This part holds the ball of a desk globe at both poles and shows latitude. Measure from the ball's centre, north along the axis. The ball's radius is 160 mm.

South: a bearing disc sits on your inner face, formed to a radius of 169 mm. Its two keys are 20.8 mm apart and straddle you. An M4 screw, parallel to the axis, holds it 21 mm to one side. On the axis a cord bushing snaps in from outside. It needs a hole of 11.1 mm with flats 10 mm apart, in a panel of 0.8 to 2.4 mm, and its head is 14.1 mm across.

North: a pin with a 5.6 mm neck passes through on the axis and reaches 17 mm into the ball.

An M6 carriage bolt with a 6 mm square neck clamps you to the stand, 23.5 degrees round from the south pole on the screw's side.

Worst load: 96 N along the axis at the south and 21 N sideways at each pole. The ends may open by 15 mm. Mark latitude to within 3 degrees. Brass colour; 30,000 a year.

The load and the permitted opening settle the section. Bending is worst at the bolt: 21 N sideways at the north pole, 315 mm away, gives 6.6 N m. I take S355 strip, 20 mm wide to fit the keys and 4 mm thick. Beside the 6.8 mm square hole 13.2 mm remains: 6,600 / (13.2 x 4² / 6) = about 190 MPa, against a yield of 355. I estimate an opening of 11 mm, to be tested.

It is a half ring with rounded ends 12 mm past each pole. The north hole is 5.8 mm, which leaves 7.1 mm of steel each side. It is drilled after rolling, so it stays round. The bushing can't grip 4 mm, so a 15 mm spot face from outside leaves 2 mm.

A laser cuts the blank and engraves the scale while it is flat. Marks stand every 2 degrees up to 80, 4 mm long, and 8 mm at each tenth degree. Brass plating and lacquer come last.

The part in CadQuery (millimetres):

```python
"""Meridian."""

import cadquery as cq

TILT = 23.5
ARC_R, ARC_T, ARC_W = 169, 4, 20
ARC_OUT = ARC_R + ARC_T
ARC_END = 12  # the rounded ends pass the poles by this radius
NORTH_HOLE, SQUARE_HOLE = 5.8, 6.8  # for the necks of the north pin and of a DIN 603 M6 bolt
GRIP_HOLE, GRIP_FLATS = 11.1, 10  # the cord grip's hole, whose flats keep the cord from twisting
GRIP_SEAT_D, GRIP_SEAT_T = 15, 2  # a spot face thins the strip there, so that the grip snaps behind it
GRIP_Z = -ARC_R - GRIP_SEAT_T
SCREW_X = -21  # tapped M4 for the bearing disc's screw
TICK_W, TICK_DEEP, TICK_SHORT, TICK_LONG, TICK_EDGE = 0.2, 0.3, 4, 8, 1  # latitude scale on the outer face
TICK_STEP, TICK_LONG_STEP, TICK_LAST = 2, 10, 80  # degrees of latitude
SCREW_D = 4


def latitude(degrees):
    """Workplane on the meridian's outer face, with z outward and y across the strip."""
    turn = cq.Location((0, 0, 0), (0, 1, 0), degrees - 90)
    return cq.Workplane(cq.Plane(turn * cq.Location((0, 0, ARC_OUT))))


# half the ring stays, with a round end past each pole
half = (
    cq.Workplane("XY")
    .box(2 * ARC_OUT, 2 * ARC_END, 4 * ARC_OUT)
    .translate((-ARC_OUT, 0, 0))
    .union(cq.Workplane("XY").circle(ARC_END).extrude(2 * ARC_OUT, both=True))
)
arc = (
    cq.Workplane("XZ")
    .circle(ARC_OUT)
    .circle(ARC_R)
    .extrude(ARC_W / 2, both=True)
    .intersect(half)
)

north_hole = latitude(90).circle(NORTH_HOLE / 2).extrude(-2 * ARC_T)
screw_hole = (
    cq.Workplane("XY", origin=(SCREW_X, 0, -ARC_R + ARC_T))
    .circle(SCREW_D / 2)
    .extrude(-2 * ARC_T)
)
grip_hole = (
    latitude(-90)
    .circle(GRIP_HOLE / 2)
    .extrude(-2 * ARC_T)
    .intersect(latitude(-90).box(2 * GRIP_HOLE, GRIP_FLATS, 4 * ARC_T))
)
grip_seat = cq.Workplane("XY", origin=(0, 0, GRIP_Z)).circle(GRIP_SEAT_D / 2).extrude(-ARC_T)
square_hole = latitude(TILT - 90).box(SQUARE_HOLE, SQUARE_HOLE, 4 * ARC_T)
arc = arc.cut(north_hole).cut(screw_hole).cut(grip_hole).cut(grip_seat).cut(square_hole)

ticks = cq.Workplane("XY")
for lat in range(-TICK_LAST, TICK_LAST + 1, TICK_STEP):
    length = TICK_SHORT if lat % TICK_LONG_STEP else TICK_LONG
    tick = latitude(lat).center(0, TICK_EDGE + (length - ARC_W) / 2).box(TICK_W, length, 2 * TICK_DEEP)
    ticks = ticks.add(tick)

result = arc.cut(ticks)
```
